Background: a motor's holding brake clamps a thin disc. This part ties the disc to the shaft in rotation and leaves it free to slide. Datum: the part's rear end.

- Shaft: 25.03 across, with a shoulder 22 mm ahead of the datum and a circlip at the datum. Key 8 wide, standing 3 mm out of the shaft.
- Disc: steel, 2 mm thick, 12 to 14 mm ahead of the datum. It moves 0.2 mm along the shaft, and its hole will be blanked to suit.
- Torque: up to 70 N m, both ways, mostly at standstill.
- The disc is slid on blind from the rear and may then hang 3.1 mm off centre.
- A bracket with a 50 mm hole must come off over the part.
- Dry, with brake dust.
- 6,000 a year.

A toothed outline that is the same along its length, with a keyway inside, is what pressing and sintering make well. Cutting the teeth would cost more.

Eighteen straight-sided teeth reach 47.2 across, so the bracket's 50 mm hole passes over them. With the corners rounded, the disc touches them over about 1.5 mm of height and its 2 mm of thickness. At 70 N m the force at the mean radius of 22.5 is 3.1 kN, and shared by all teeth that is about 60 MPa. Each flank has 0.08 mm of play, so the disc slides freely; the price is a little backlash at standstill.

The rear end is turned to a 45° cone that starts at a radius of 18. The disc's teeth reach in to 21.4, so the cone picks it up as much as 3.4 mm off centre, and the disc may hang 3.1 mm off. A cone from a radius of 19.5 would fall 1.2 mm short, and the hub could jam against the disc's teeth. The cone ends 5.6 mm ahead of the datum, well short of the disc's place. The bore is finished to 25 for a light press on the shaft, with lead-ins at both ends. At 22 mm the hub fills the space between shoulder and circlip.

The model, in build123d:

```python
"""Brake hub."""

import math
from build123d import *

CUT = Mode.SUBTRACT
LEAD = 0.5  # lead-in chamfer
CORNER_R = 0.5  # of punched and pressed outlines
HUB_KEY = (8, 7, 20, 4, 3.3)
SPLINE_D, SPLINE_TEETH, SPLINE_H, SPLINE_ANGLE, SPLINE_PLAY = 45, 18, 1.1, 18, 0.08
HUB_BORE = 25
HUB_L = 22


def polar(radius, angle):
    return radius * math.cos(math.radians(angle)), radius * math.sin(math.radians(angle))


def lean(length, angle):
    return length * math.tan(math.radians(angle))


def prism(sketch, z0, z1, draft=0, mode=Mode.ADD):
    """Extrudes a sketch from z0 to z1, narrowing by its draft."""
    faces = [face.moved(Pos(0, 0, z0)) for face in sketch.faces()]
    extrude([f if f.normal_at().Z * (z1 - z0) > 0 else -f for f in faces], amount=abs(z1 - z0), taper=draft, mode=mode)


def oblong(length, width, radius=0, places=((0, 0),)):
    with BuildSketch() as sketch:
        with Locations(*places):
            RectangleRounded(length, width, radius) if radius else Rectangle(length, width)
    return sketch.sketch


def half_section(points):
    """A closed outline of (radius, z), to revolve about z."""
    with BuildSketch(Plane.XZ) as sketch:
        with BuildLine():
            Polyline(*points, close=True)
        make_face()
    return sketch.sketch


def turn_off(contour, free):
    """Takes away all that lies between a turned contour of (radius, z) and the height free."""
    revolve(half_section([*contour, (contour[-1][0], free), (contour[0][0], free)]), Axis.Z, mode=CUT)


def rounded_polygon(corners):
    with BuildSketch() as sketch:
        Polygon(*corners, align=None)
        fillet(sketch.vertices(), CORNER_R)
    return sketch.sketch


def keyed_bore(bore, key, stock=0):
    width, top = key[0] + 0.04, bore / 2 + key[4]
    with BuildSketch() as sketch:
        Circle(bore / 2 - stock)
        add(oblong(width, top, 0.3, [(0, top / 2)]))
    return sketch.sketch


def bore_lead(bore, length):
    """Lead-ins at both ends of a bore from z = 0 to length."""
    r = bore / 2
    revolve(half_section([(0, 0), (r + LEAD, 0), (r, LEAD), (r, length - LEAD), (r + LEAD, length), (0, length)]), Axis.Z, mode=CUT)


def spline_corners(inside, outside, play):
    """Straight-flanked teeth between two diameters; play widens each flank."""
    half, corners = math.pi * SPLINE_D / SPLINE_TEETH / 4 + play, []
    for k in range(SPLINE_TEETH):
        for d, side in ((inside, -1), (outside, -1), (outside, 1), (inside, 1)):
            x, y = d / 2, side * (half + lean((SPLINE_D - d) / 2, SPLINE_ANGLE))
            corners.append(polar(x, 360 * k / SPLINE_TEETH + math.degrees(math.asin(y / x))))
    return corners


HUB_SPLINE = spline_corners(SPLINE_D - 2 * SPLINE_H - 0.8, SPLINE_D + 2 * SPLINE_H, -SPLINE_PLAY)
HUB_LEAD = [(SPLINE_D / 2 + 2, 6.5), (SPLINE_D / 2 - 5, -0.5)]  # 45 degree cone at the rear end; picks the disc up to 3.4 off centre

with BuildPart() as hub:
    prism(rounded_polygon(HUB_SPLINE), 0, HUB_L)
    prism(keyed_bore(HUB_BORE, HUB_KEY, 0.3), 0, HUB_L, mode=CUT)
    bore_lead(HUB_BORE, HUB_L)
    turn_off(HUB_LEAD, -1)

result = hub.part
```
